- Carries food on a self-driving robot: at least 350 x 450 mm flat, with a grip mat 1.8 mm thick.
- Datum: middle of the tray, on the brackets' level faces; x across, y to the rear.
- Brackets, one each side: level from |x| 170 to 218, y -22 to 104, 3 mm thick, with level wings that run on to y -72 and 154 and narrow to |x| 170 to 195 at their ends. Each has 3.4 mm holes at |x| 184, y -58, 41 and 140, for screws from below.
- Each bracket also has an upright, 50 high, at |x| 215 to 218, y -22 to 104. Screw heads stand 2.8 mm inward of it.
- Legs stand beyond |x| 218. The tray comes in from the front and is lowered.
- The robot turns about y 11; stay within 390 mm of that axis.
- Load: 131 N, spread out. Soup, hot plates, daily wiping.
- Trays stack 204 mm apart, with 170 mm free between them. 9,000 a year.

The tray has to span 340 mm between its brackets and hide them. It is moulded in PC-ABS, which is tough and takes warm plates, and at 9,000 a year the tool pays.

The outside is 435 x 520 mm, with a floor of 408 x 501. The floor is 3 mm thick. Eleven cross ribs and five lengthwise ones, 1.8 mm thick at the floor and 1.4 at their lower edges, reach 10 mm below it between the brackets. Five of the cross ribs lie over the brackets. If they carry everything, each takes 26 N over the span, which bends it with about 1,110 N mm, or 15 MPa at its edge. Their ends are cut level at the datum and bear on the brackets.

Rim and cheeks are hollow, with 2.4 mm walls, so they cool evenly. The cheeks rise beside the legs, and the brackets' uprights slip into them from below as the tray is lowered. The rim stands 8 mm or more above the mat, but a dip in the front edge is nearly level with it, so a larger spill runs off there. Six bosses take thread-forming screws, and the sprue is in the middle of the underside.

CAD program (FreeCAD, mm):

```python
"""Tray."""

import math

import FreeCAD as App
import Part
from FreeCAD import Vector

SIDES = (1, -1)  # the robot's left, then its right
LEG_X = 235
LEG_T = 34
LEG_IN = LEG_X - LEG_T / 2
TRAY_W = 435
TRAY_L = 520
TRAY_R = 62
TRAY_EDGE = 3.5
TRAY_FLOOR, TRAY_FLOOR_T, TRAY_WALL, TRAY_RIB, TRAY_RIB_DROP, TRAY_SPRUE_D = 8, 3, 2.4, 1.8, 5, 5.6
TRAY_PAN = (408, 501, 51)  # wide, long, corner radius
TRAY_SIDE = [(-270, 18, 0), (-175, 18, 120), (0, 60, 150), (100, 64, 40), (166, 30, 40), (270, 30, 0)]  # (y, z, radius) along the top edge
DIP_W, DIP_SLOPE, DIP_Z = 94, 8, 10
BRACKET_FROM = -22
BRACKET_TO = 104
BRACKET_H = 50
BRACKET_REACH = 48
BRACKET_WING = 50
TRAY_SCREW_X, TRAY_SCREWS_Y = 184, (-58, 41, 140)

X, Y, Z = Vector(1, 0, 0), Vector(0, 1, 0), Vector(0, 0, 1)


def rounded(corners, origin, right, up):
    """A closed wire through corners (a, b) or (a, b, radius), with a along right and b along up."""
    points = [origin + right * c[0] + up * c[1] for c in corners]
    count = len(points)
    runs = []
    for i, (p, corner) in enumerate(zip(points, corners)):
        radius = corner[2] if len(corner) > 2 else 0
        if not radius:
            runs.append([p])
            continue
        u = (points[i - 1] - p).normalize()
        v = (points[(i + 1) % count] - p).normalize()
        half = u.getAngle(v) / 2
        reach = radius / math.tan(half)
        middle = p + (u + v).normalize() * (radius / math.sin(half) - radius)
        runs.append([p + u * reach, middle, p + v * reach])
    edges = []
    for i, run in enumerate(runs):
        if len(run) == 3:
            edges.append(Part.Arc(*run).toShape())
        edges.append(Part.LineSegment(run[-1], runs[(i + 1) % count][0]).toShape())
    return Part.Wire(edges)


def across(corners, width=600):
    """A side view, (y, z, radius), drawn out along x."""
    return Part.Face(rounded(corners, X * (-width / 2), Y, Z)).extrude(X * width)


def drafted(width, length, radius, start, end, draft):
    """A round-cornered block that has its sizes at height start and narrows by the draft toward height end."""
    less = abs(end - start) * math.tan(math.radians(draft))
    a, b = width / 2, length / 2
    if radius:
        wires = []
        for z, by in ((start, 0), (end, less)):
            x, y, r = a - by, b - by, radius - by
            wires.append(rounded([(-x, -y, r), (x, -y, r), (x, y, r), (-x, y, r)], Z * z, X, Y))
        return Part.makeLoft(wires, True, True)
    (z0, by0), (z1, by1) = sorted([(start, 0), (end, less)])
    # a wedge tapers along y, so it is stood up along z
    block = Part.makeWedge(by0 - a, z0, by0 - b, by1 - b, by1 - a, a - by0, z1, b - by0, b - by1, a - by1)
    return block.rotated(Vector(0, 0, 0), X, 90)


def peg(d, start, end, draft=0.0):
    """A round boss or core pin along z that has diameter d at height start and narrows by the draft toward height end."""
    tip = d / 2 - (end - start) * math.tan(math.radians(draft))
    return Part.makeCone(d / 2, tip, end - start, Vector(0, 0, start))


def grown(sizes, by):
    """Length, width and corner radius of an outline that lies so far outside another."""
    return sizes[0] + 2 * by, sizes[1] + 2 * by, sizes[2] + by


def faces_up(face):
    """Whether a face looks mostly upward."""
    u0, u1, v0, v1 = face.ParameterRange
    return face.normalAt((u0 + u1) / 2, (v0 + v1) / 2).z > 0.7


def tray_body(depth):
    """The tray's rim, cheeks and floor, so far under their outer face."""
    dip, rise = DIP_W / 2 + depth / 2, TRAY_SIDE[0][1] - DIP_Z
    body = drafted(TRAY_W - 2 * depth, TRAY_L - 2 * depth, TRAY_R - depth, TRAY_EDGE - depth, 70, 1.5)
    body = body.common(across([(TRAY_SIDE[0][0], -10), *[(y, z - depth, r) for y, z, r in TRAY_SIDE], (TRAY_SIDE[-1][0], -10)]))
    body = body.cut(drafted(*grown(TRAY_PAN, depth), TRAY_FLOOR - depth, 75, -3))
    if not depth:
        crest = [f for f in body.Faces if f.CenterOfMass.z > TRAY_FLOOR + 1 and faces_up(f)]
        edges = [e for f in crest for e in f.Edges]
        body = body.makeFillet(2.4, [e for e in edges if sum(e.isSame(other) for other in edges) == 1])
    mouth = [(-dip - 2 * DIP_SLOPE, DIP_Z + 2 * rise - depth), (-dip, DIP_Z - depth, 4), (dip, DIP_Z - depth, 4), (dip + 2 * DIP_SLOPE, DIP_Z + 2 * rise - depth)]
    return body.cut(Part.Face(rounded(mouth, Y * (-TRAY_L / 2 - 20), X, Z)).extrude(Y * 40))


def bracket_notch():
    """Where the bracket's pierced tab shows in the cheek."""
    a, b = BRACKET_FROM - 1, BRACKET_TO + 1
    outline = [(a - 1, -1), (b + 1, -1), (b, BRACKET_H + 1, 6), (a, BRACKET_H + 1, 10.5)]
    notch = Part.Face(rounded(outline, X * (TRAY_W / 2 - 5), Y, Z)).extrude(X * 10)
    return notch.fuse(notch.mirror(Vector(0, 0, 0), X))


under = TRAY_FLOOR - TRAY_FLOOR_T
field_w, field_l = 2 * (LEG_IN - BRACKET_REACH) - 10, 450

# the step under the rim, which hides the ribs and stops short of the brackets
apron = drafted(*TRAY_PAN, under + 0.5, -TRAY_RIB_DROP, 1)
apron = apron.cut(drafted(*grown(TRAY_PAN, -TRAY_RIB), under + 0.5, -TRAY_RIB_DROP, -1))
gap = drafted(TRAY_W, BRACKET_TO - BRACKET_FROM + 2 * BRACKET_WING, 0, under + 0.5, -TRAY_RIB_DROP, -10)
apron = apron.cut(gap.translated(Vector(0, (BRACKET_FROM + BRACKET_TO) / 2, 0)))

hollow = tray_body(TRAY_WALL).cut(drafted(*TRAY_PAN, under, under + 1, -45))
tray = tray_body(0).cut(hollow).cut(bracket_notch())

ribs = []
for i in range(-5, 6):
    place = Vector(0, i * field_l / 10, 0)
    ribs.append(drafted(field_w + 6, TRAY_RIB, 0, under + 0.5, -TRAY_RIB_DROP, 1).translated(place))
    # their ends bear on the brackets
    ribs.append(drafted(TRAY_PAN[0] - 15.5, TRAY_RIB, 0, under + 0.5, 0, 1).translated(place))
for i in range(-2, 3):
    rib = drafted(TRAY_RIB, field_l + 6, 0, under + 0.5, -TRAY_RIB_DROP, 1)
    ribs.append(rib.translated(Vector(i * field_w / 4, 0, 0)))
ribs = ribs[0].multiFuse(ribs[1:]).removeSplitter()

sprue = peg(TRAY_SPRUE_D, -TRAY_RIB_DROP, under + 0.5, -1)  # root of the sprue
screws = [Vector(s * TRAY_SCREW_X, y, 0) for s in SIDES for y in TRAY_SCREWS_Y]
bosses = [peg(6.4, 0, under + 0.5, -1).translated(p) for p in screws]
holes = [peg(2.3, 0, TRAY_FLOOR - 1, 0.5).translated(p) for p in screws]

tray = tray.fuse(apron).fuse(ribs)
tray = tray.multiFuse([sprue] + bosses).removeSplitter()
result = tray.cut(holes)
Part.show(result)
```
